Two thin gears have to turn as one on a steel arbor, and this part joins them. From the inner face of the plate below: the lower gear lies between 0.7 and 2.2 mm, the upper between 9.8 and 11.3. Both are 1.5 mm brass with 6 mm reamed bores; their solid hubs are 16 and 14 mm across, the gears themselves 48 and 64.

The arbor is 3.16 mm thick up to 8.65, then 3.22 mm up to a shoulder at 11.65, which the part should meet. Nothing may rub on the plate.

Up to 28 N mm passes from one gear to the other. The gears must run flat and will never need to come off. Dry indoor use, hand speed, 100 a year.

As the gears stay on for good, riveting is the cheapest secure joint, and it needs ductile brass: C260, turned from bar.

The body is 10 mm across and 7.6 mm long, exactly the space between the gears. Its shoulders stand 2 mm out round each bore and keep the wide, thin wheels flat. At each end is a 6.03 mm seat, 1.5 mm long, knurled to take the torque. A lip beyond it is spread to 7 mm across and 0.35 mm high over the gear.

The lower lip ends 0.35 mm above the plate, so it cannot rub. The upper one ends at 11.65, against the arbor's shoulder, and so sets the height of both gears.

The bore is 3.2 mm right through: 0.04 mm free on the arbor's lower length, and 0.02 mm tight on its last 3 mm.

The part in CadQuery (millimetres):

```python
"""Idler collet. The idler sits below and the Moon wheel above, each on a knurled seat whose lip is riveted over it.

The part's z = 0 is the body's lower shoulder, 2.2 mm above the inner face of the plate below.
The constants named _Z are heights from a level 8 mm below that face.
"""

import cadquery as cq

TIGHT = 0.03
EDGE = 0.2
WHEEL_T = 1.5
WHEEL_BORE = 6
LIP_TURNED, LIP_SET = (WHEEL_BORE - EDGE, 0.55), (7, 0.35)  # a collet's lip before and after riveting: across, high
LOWER_Z = 6
LOWER_T = 2
WAVE_GAP = 0.7
FLOOR_Z = LOWER_Z + LOWER_T
WHEEL_Z = FLOOR_Z + WAVE_GAP
WHEEL_TOP = WHEEL_Z + WHEEL_T
MOON_WHEEL_Z = 17.8
IDLER_COLLET_D = 10
IDLER_BORE = 3.2


def shank(d, z0, z1):
    """A round length on the piece's axis."""
    return cq.Workplane("XY", origin=(0, 0, min(z0, z1))).circle(d / 2).extrude(abs(z1 - z0))


riveted = True

body, (lip_d, lip_h) = MOON_WHEEL_Z - WHEEL_TOP, LIP_SET if riveted else LIP_TURNED
collet = (
    shank(IDLER_COLLET_D, 0, body)
    .union(shank(WHEEL_BORE + TIGHT, -WHEEL_T, body + WHEEL_T))
    .union(shank(lip_d, -WHEEL_T - lip_h, -WHEEL_T))
    .union(shank(lip_d, body + WHEEL_T, body + WHEEL_T + lip_h))
    .faces(">Z")
    .workplane()
    .hole(IDLER_BORE)
)

result = collet
```
